Needed: 50,000 shafts a year for a 750 W servo motor. Distances are from its mounting face.

Outside, a 19 h6 end reaches 35 mm, with a 6 × 6 × 22 key and an M5 thread 10 deep. A lip seal for 20 mm works from 2.8 outside to 1.2 behind.

Behind the face:
- bearing, bore 20, from 3.5 to 17.5, fitted from the front;
- rotor iron, bore 22 H7, between thin end plates, from 24 to 77, fitted from behind; its grip carries the torque, and a 4 × 4 × 45 key centred at 50.5 only sets the angle;
- bearing, bore 15, from 89 to 100, which must hold the shaft both ways;
- encoder hub, bore 8, against a shoulder at 105, with an M3 screw and a 2 mm pin centred at 107.4; the floor of its bore is at 110.7, so the shaft ends at 110.5.

Loads: 392 N radial at 17.5 outside, 147 N thrust, 7.1 N m reversing, 4500 rpm.

The worst bending is at the front bearing: 392 N × 28 mm = 11 N m, or 14 MPa on 20 mm. Plain C45 is plenty, so fits and assembly shape the shaft. It is turned from bar, and its seats are ground.

A 25 mm collar between 17.5 and 24 mm is the largest step. The rotor stops against it from behind and the front bearing from the front. The bearing seats are 20.006 and 15.006 mm. The rotor's seat is 22.035, which is 0.007 to 0.037 mm tight in an H7 bore and holds the reversing torque without backlash.

The seal's track is 19.9 mm, so the front bearing slides over it, and it is hardened against the lip. It ends 5.5 mm outside the face in a 1.2 mm cone that leads the lip on and stops a coupling hub. At the rear bearing a 20 mm shoulder works against a circlip groove, 14.3 across. A slot of 2.06 mm takes the encoder's pin.

CAD program (CadQuery, mm):

```python
"""Shaft. Origin: the rear end."""

import math
import cadquery as cq

HOUSING_Z, HOUSING_L = 25, 92
NECK_H = 2
FLANGE_H = 8
FACE_Z = HOUSING_Z + HOUSING_L + NECK_H + FLANGE_H
LEAD_IN = 0.5
M3_CORE = 2.5
PILOT_H = 3
STACK_Z, SHEET, SHEETS = 51.5, 0.5, 100
STACK = SHEET * SHEETS
CORE_BORE = 22
CORE_L = STACK / 2
CORE_KEY_W = 4
CORE_KEY_L = 45
CORE_KEY_DEEP = 2.5
PLATE_T = 1.5
FRONT_BEARING, FRONT_BEARING_Z = (20, 47, 14, 28.6), 109.5
REAR_BEARING, REAR_BEARING_Z = (15, 35, 11, 21.4), 27
CLIP_GROOVE = 14.3
CLIP_GROOVE_W = 1.1
SHAFT_D, SHAFT_OUT = 19, 35
TIP_Z = FACE_Z + SHAFT_OUT
KEY_W = 6
KEY_Z = TIP_Z - 14
KEYWAY_L = 25
KEYWAY_DEEP = 3.5
TIP_THREAD, TIP_THREAD_L, TIP_DRILL_L = 5, 10, 13
SHAFT_Z, STUB_D, STUB_L, STUB_THREAD_L, STUB_DRILL_L = 16.5, 8, 5.5, 9, 11
COLLAR_D, WAIST_D = 25, 20
SEAL_TRACK_D, SEAL_TRACK_OUT, SEAL_TRACK_LEAD = 19.9, 2.5, 1.2
BEARING_FIT, CORE_FIT, STUB_FIT = 0.006, 0.035, -0.02  # both bearing seats are k5, for bearings of clearance C3; the cores' seat is r5 in H7
KEY_FIT = 0.03  # comes off both keyways: P9 grips a stock key
PIN_Z = 19.6
PIN_SLOT_W = 2.06
PIN_SLOT_R = 2.6


def rise(run, angle):
    return run * math.tan(math.radians(angle))


def half_section(*points):
    """A closed profile of (radius, z) to revolve about the axis."""
    return cq.Workplane("XZ").polyline(points).close()


SHAFT_STEPS = [(STUB_D + STUB_FIT, SHAFT_Z + STUB_L), (REAR_BEARING[0] + BEARING_FIT, REAR_BEARING_Z + REAR_BEARING[2]), (WAIST_D, STACK_Z - PLATE_T - 1),
               (CORE_BORE + CORE_FIT, STACK_Z + STACK + PLATE_T), (COLLAR_D, FRONT_BEARING_Z), (FRONT_BEARING[0] + BEARING_FIT, FRONT_BEARING_Z + FRONT_BEARING[2] + LEAD_IN),
               (SEAL_TRACK_D, FACE_Z + PILOT_H + SEAL_TRACK_OUT), (SHAFT_D, TIP_Z)]
SEAL_STEP = len(SHAFT_STEPS) - 2
SHAFT_L = TIP_Z - SHAFT_Z
KEYWAYS = [(SHAFT_D, KEY_Z, KEYWAY_L, KEY_W, KEYWAY_DEEP), (CORE_BORE, STACK_Z + CORE_L, CORE_KEY_L + 0.2, CORE_KEY_W, CORE_KEY_DEEP)]


def shaft_profile(steps=SHAFT_STEPS):
    """(radius, z) from the rear end to the tip, with a lead-in at each outside corner."""
    points, z = [], 0
    radii = [0] + [d / 2 for d, _ in steps] + [0]
    for k, (d, end) in enumerate(steps):
        r, end, lead = d / 2, end - SHAFT_Z, SEAL_TRACK_LEAD if k == SEAL_STEP else LEAD_IN
        before, after = (other if r - other < 1.5 * LEAD_IN else r - LEAD_IN for other in (radii[k], radii[k + 2]))
        points += [(before, z), (r, z + LEAD_IN)] if r > radii[k] else [(r, z)]
        points += [(r, end - lead), (after, end)] if r > radii[k + 2] else [(r, end)]
        z = end
    return list(dict.fromkeys(points))


shaft = half_section((0, 0), *shaft_profile(), (0, SHAFT_L)).revolve(360, (0, 0, 0), (0, 1, 0))

clip_groove = (
    cq.Workplane("XY", origin=(0, 0, REAR_BEARING_Z - SHAFT_Z))
    .circle(COLLAR_D / 2)
    .circle(CLIP_GROOVE / 2)
    .extrude(-CLIP_GROOVE_W)
)
shaft = shaft.cut(clip_groove)

for d, z, length, width, deep in KEYWAYS:
    keyway = (
        cq.Workplane(cq.Plane(origin=(d / 2 - deep, 0, z - SHAFT_Z), xDir=(0, 0, 1), normal=(1, 0, 0)))
        .slot2D(length, width - KEY_FIT)
        .extrude(2 * deep)
    )
    shaft = shaft.cut(keyway)

# Slot for the encoder hub's pin
pin_slot = (
    cq.Workplane(cq.Plane(origin=(PIN_SLOT_R, 0, PIN_Z + LEAD_IN - SHAFT_Z), xDir=(0, 0, -1), normal=(1, 0, 0)))
    .center(STUB_L / 2, 0)
    .slot2D(STUB_L + PIN_SLOT_W, PIN_SLOT_W)
    .extrude(STUB_D)
)
shaft = shaft.cut(pin_slot)

for end, way, d, core, thread, drilled in ((SHAFT_L, -1, TIP_THREAD, 4.2, TIP_THREAD_L, TIP_DRILL_L), (0, 1, 3, M3_CORE, STUB_THREAD_L, STUB_DRILL_L)):
    hole = [(0, 0), (d / 2, 0), (d / 2, thread), (core / 2, thread), (core / 2, drilled), (0, drilled + rise(core / 2, 31))]
    shaft = shaft.cut(half_section(*[(r, end + way * z) for r, z in hole]).revolve(360, (0, 0, 0), (0, 1, 0)))

result = shaft
```
